The stem carries the lever's turn to the ball of a water valve and seals the way out. Heights are in mm above the ball's centre.

- Ball: 14 across, slot 2.6 wide with its floor at 5.1.
- Housing: 8.7 recess up to a shoulder at 8.3, then a 30° lead-in from 7.15 to a 6.35 bore, full round up to 13.2, ending at 15.5.
- Lever: socket 6.5 across with two flats 4.7 apart, facing along the pipe when open, when the ball's slot lies across it. Its ceiling rests on the stem at 18.5. An M2.5 x 6 screw passes through 2 mm of lever.

Pressure of 8.6 bar must never drive the stem out, even with the lever off. The only other way in is the 15 bore of the ball chamber, along the pipe. It turns with up to 1.1 N m, and a knock puts 150 N on the lever at 29.8. Yearly need: 300,000.

To be blow-out proof the stem goes in from the chamber, and an 8.4 mm flange catches under the shoulder with 0.6 mm of overlap a side. It carries only 27 N. At 13 mm long, the stem passes upright through the 15 mm chamber.

Two grooves, 4.7 mm across and 1.3 mm wide, hold 4.5 x 1 O-rings, which the bore squeezes by 17.5%. Both lie below 13.2 mm, where the bore is full round.

The tongue is 2.5 x 7.6 mm, with chamfered corners to find the slot, and stops 0.4 mm above its floor. The flats are 4.5 mm apart and start at the housing's top. The knock is worst at the upper groove, which the tapping drill reaches: 150 × 16.6 × 3.65 / 4.2 N mm on 9.8 mm³, or 220 MPa. That needs hard-drawn CW617N and a test.

It is turned, grooved and tapped from bar, drilled 1.4 mm deeper than the thread, then milled.

The model, in FreeCAD:

```python
"""Stem."""

from math import radians, tan

import FreeCAD as App
import Part
from FreeCAD import Vector

EDGE = 0.3  # broken edges
NECK_TOP = 15.5
SHOULDER_Z = 8.3
STEM_D, STEM_TOP, STEM_FLATS = 6.3, 18.5, 4.5  # short enough to pass upright through the chamber, whichever way it faces
FLANGE_D, FLANGE_Z = 8.4, 7.3
TONGUE_W, TONGUE_L, TONGUE_Z, TONGUE_LEAD = 2.5, 7.6, 5.5, 0.5  # its chamfered ends lead into the ball's slot
RING_Z = (10.1, 12)
GROOVE_D, GROOVE_W = 4.7, 1.3  # squeezes the O-rings by 17.5%
SCREW_D = 2.5
TAP_DRILL, TAP_DEPTH, DRILL_DEPTH = 2.05, 5, 6.4


def slope(angle):
    return tan(radians(angle))


profile = [(0, FLANGE_Z), (FLANGE_D / 2, FLANGE_Z), (FLANGE_D / 2, SHOULDER_Z), (STEM_D / 2, SHOULDER_Z),
           (STEM_D / 2, STEM_TOP - EDGE), (STEM_D / 2 - EDGE, STEM_TOP), (SCREW_D / 2, STEM_TOP),
           (SCREW_D / 2, STEM_TOP - TAP_DEPTH), (TAP_DRILL / 2, STEM_TOP - TAP_DEPTH), (TAP_DRILL / 2, STEM_TOP - DRILL_DEPTH),
           (0, STEM_TOP - DRILL_DEPTH - TAP_DRILL / 2 / slope(59))]
outline = Part.makePolygon([Vector(x, 0, z) for x, z in profile + profile[:1]])
stem = Part.Face(outline).revolve(Vector(0, 0, 0), Vector(0, 0, 1), 360)

# O-ring grooves
grooves = []
for z in RING_Z:
    base = Vector(0, 0, z - GROOVE_W / 2)
    grooves.append(Part.makeCylinder(FLANGE_D / 2, GROOVE_W, base).cut(Part.makeCylinder(GROOVE_D / 2, GROOVE_W, base)))

# lever flats
flats = [
    Part.makeBox(STEM_D, 2 * FLANGE_D, STEM_D, Vector(x, -FLANGE_D, NECK_TOP))
    for x in (-STEM_FLATS / 2 - STEM_D, STEM_FLATS / 2)
]

tongue = Part.makeBox(TONGUE_W, TONGUE_L, FLANGE_Z - TONGUE_Z, Vector(-TONGUE_W / 2, -TONGUE_L / 2, TONGUE_Z))
upright = [e for e in tongue.Edges if abs(e.tangentAt(e.FirstParameter).z) > 0.9]
tongue = tongue.makeChamfer(TONGUE_LEAD, upright)

result = stem.cut(grooves + flats).fuse(tongue).removeSplitter()
Part.show(result)
```
